The wheel wanted here turns the hollow wrist spindle of a subsea arm. A pinion of 24 teeth, module 1.5 and 20 degrees drives it, 14 mm wide, on a parallel axis 42.75 mm away. The spindle is 25 mm in diameter and has a 5 mm wide key that reaches 14.5 mm from the axis. Along the spindle, 15 mm are free between a lock nut and the inner ring of a bearing that is 47 mm outside; only that inner ring, about 32 mm across, may be touched. The pinion's face starts 0.7 mm past the lock nut's end. The room round the wheel is 56 mm in diameter and full of oil. Torque is 26 N m, 34 at peak, at 33 rpm in either direction. Make 30 a year.

A 42.75 mm centre distance at module 1.5 leaves 33 teeth for the wheel. Its tips are 52.5 mm across and clear the room by 1.75 mm.

At 34 N m the tooth force is 34 / 0.02475 = 1.37 kN. On the 13.3 mm of face that the two gears share, with a form factor of 0.37, the root sees about 185 MPa. Case-hardened 16MnCr5 carries that and resists wear. The blank is turned, broached and hobbed soft, then hardened, and the bore is ground afterwards because hardening moves it.

A hub of 31 mm stands 1 mm proud on the bearing's side. It touches only the inner ring and holds the teeth off the outer one. The keyway reaches 14.8 mm from the axis, which leaves 8 mm of metal under the tooth roots, and its corners are rounded to 0.5 mm. Teeth are thinned by 0.075 mm for backlash.

The part in build123d (millimetres):

```python
"""Wrist wheel."""

from math import acos, cos, pi, radians, sin, sqrt
from build123d import *

KEYWAY_CORNER = 0.5  # in hardened gears
WRIST_MODULE = 1.5
WRIST_TEETH = (33, 24)
WRIST_GEAR_Z = (302, 316)
WRIST_BEARING = (25, 47, 12)
WRIST_BEARING_Z = (317, 333)
SPINDLE_KEY = (5, 5, 14)


def chain(corners, plane):
    """A face through corners that are one point, two (a chamfer) or three (an arc)."""
    with BuildSketch(plane) as sketch:
        with BuildLine():
            for corner, following in zip(corners, corners[1:] + corners[:1]):
                if len(corner) > 1:
                    (Line if len(corner) == 2 else ThreePointArc)(*corner)
                if (following[0] - corner[-1]).length > 1e-6:
                    Line(corner[-1], following[0])
        make_face()
    return sketch.sketch


def triples(points):
    return zip(points[-1:] + points[:-1], points, points[1:] + points[:1])


def section(*points):
    """Half section of a turned piece from (diameter, z); a third number chamfers that corner."""
    corners = []
    for a, p, b in triples([(Vector(p[0] / 2, p[1]), p[2] if len(p) > 2 else 0) for p in points]):
        corners.append([p[0] + (q[0] - p[0]).normalized() * p[1] for q in (a, b)] if p[1] else [p[0]])
    return chain(corners, Plane.XZ)


def on_circle(circle, angle):
    return Vector(circle[0] + circle[2] * cos(angle), circle[1] + circle[2] * sin(angle))


def gear_outline(module, teeth):
    """Involute teeth, 20 degrees, a tooth on +x."""
    pitch = module * teeth / 2
    base, tip, root = pitch * cos(radians(20)), pitch + module, pitch - 1.25 * module
    involute = lambda r: sqrt(max(r * r / base**2 - 1, 0)) - acos(min(base / r, 1))
    half = lambda r: (pi * module / 2 - backlash(module)) / (2 * pitch) + involute(pitch) - involute(r)
    radii = [root + (tip - root) * k / 5 for k in range(6)]
    rise, fall = ([on_circle((0, 0, r), way * half(r)) for r in radii] for way in (-1, 1))
    with BuildLine() as tooth:
        Spline(*rise)
        ThreePointArc(rise[-1], (tip, 0), fall[-1])
        Spline(*fall[::-1])
        ThreePointArc(fall[0], on_circle((0, 0, root), pi / teeth), on_circle((0, 0, root), 2 * pi / teeth - half(root)))
    with BuildSketch() as sketch:
        make_face([edge.rotate(Axis.Z, 360 * k / teeth) for k in range(teeth) for edge in tooth.edges()])
    return sketch.sketch


def backlash(module):
    return 0.05 * module


class Revolved(BasePartObject):
    """A feature turned about its z from (diameter, z) points."""

    def __init__(self, *points, mode=Mode.SUBTRACT):
        super().__init__(Solid.revolve(section(*points).face(), 360, Axis.Z), mode=mode)


def keyway(bore, width):
    """How far a DIN 6885 keyway reaches from the axis."""
    return bore / 2 + {3: 1.4, 4: 1.8, 5: 2.3}[width]


module = WRIST_MODULE
teeth = WRIST_TEETH[0]
width = WRIST_GEAR_Z[1] - WRIST_GEAR_Z[0]
bore = WRIST_BEARING[0]
key = SPINDLE_KEY[0]
hub = (31, WRIST_BEARING_Z[0] - WRIST_GEAR_Z[1])

rim, length = gear_outline(module, teeth), width + hub[1]
with BuildPart() as part:
    extrude(rim, width)
    if length > width:
        Cylinder(hub[0] / 2, length, align=(Align.CENTER, Align.CENTER, Align.MIN))
    Revolved((0, 0), (bore + 0.6, 0), (bore, 0.3), (bore, length - 0.3), (bore + 0.6, length), (0, length))
    with BuildSketch():
        RectangleRounded(keyway(bore, key), key, KEYWAY_CORNER, align=(Align.MIN, Align.CENTER))
    extrude(amount=length, mode=Mode.SUBTRACT)

result = part.part
```
